**Job:** carry ±5.5 kV at 0.11 mA through the plastic roof of a pressurised air duct, from a lead above to a flat steel bus below. It serves an ionizing air bar built 5,000 times a year, with one terminal in each.

**Interfaces, measured from the 14 mm spot face on the roof:**

- The bus lies against the roof's underside, 2.2 mm down, and has an M3 thread 1.66 mm long.
- The hole is 7.5 mm wide for the first 1.4 mm, then 6.2 mm. An O-ring of 6 × 1 mm goes in the wide part.
- The lead ends in an M3 ring lug 0.8 mm thick, whose underside should lie 13.6 mm up. An M3 × 6 screw and a 0.5 mm spring washer hold it.
- A silicone boot, 10.6 mm in bore, must grip the part.

**Conditions:** 0.6 MPa in the duct, 0 to 50 °C, clean air with some ozone, no grease. The contact must not loosen as the plastic creeps. Fitted from above with a spanner.

The contact must not depend on plastic, so the terminal tightens against the bus, metal to metal. Its barrel is 2.3 mm long where the roof is 2.2 mm thick, which leaves 0.1 mm under the hexagon and no clamping load on the roof.

The barrel is 6 mm across. In the 7.5 mm seat that leaves 0.75 mm for the 1 mm O-ring cord, a 25% squeeze, and a small taper at its end leads it through the ring. Air lifts the terminal with 44 mm² × 0.6 = 26 N, which an M3 stud into the bus carries easily.

Both ends are tapped M3, 5.5 mm deep, for the stud and the lug's screw. The drillings stop 2.8 mm apart, so no air can pass through the middle.

The body is hexagon bar, 9.525 mm across flats: it takes a spanner, and its 11 mm corners stretch the 10.6 mm boot. At 13.5 mm high it brings the lug level with its lead. C360 brass turns and taps cleanly; nickel plating protects it from ozone.

CAD program (CadQuery, mm):

```python
"""HV terminal. Hexagon above the origin, and below it the barrel that the O-ring seals on."""

import math

import cadquery as cq

DUCT_WALL = 2.5
ROOF = 24.5
CEILING = ROOF - DUCT_WALL
FEED_D = 6
FEED_Z = ROOF - 0.3
BARREL_L = FEED_Z - CEILING + 0.1  # the terminal tightens on the bus, and leaves the roof unclamped
TERMINAL_AF, TERMINAL_H, TAP_L, DRILL_L = 9.525, 13.5, 5.5, 6.5


def turned(*points):
    """A solid of revolution about Z from (radius, z) corners."""
    return cq.Workplane("XZ").polyline(points).close().revolve(360, (0, 0), (0, 1))


barrel = FEED_D / 2
terminal = (
    cq.Workplane("XY")
    .polygon(6, TERMINAL_AF / math.cos(math.pi / 6))
    .extrude(TERMINAL_H)
    .union(turned((0, 0), (barrel, 0), (barrel, 0.5 - BARREL_L), (barrel - 0.2, -BARREL_L), (0, -BARREL_L)))
)
for end in (">Z", "<Z"):  # blind M3 for the lug's screw and the stud
    terminal = terminal.faces(end).workplane(origin=(0, 0, 0)).hole(3, TAP_L)
    terminal = terminal.faces(end).workplane(origin=(0, 0, 0)).hole(2.5, DRILL_L)

result = terminal
```
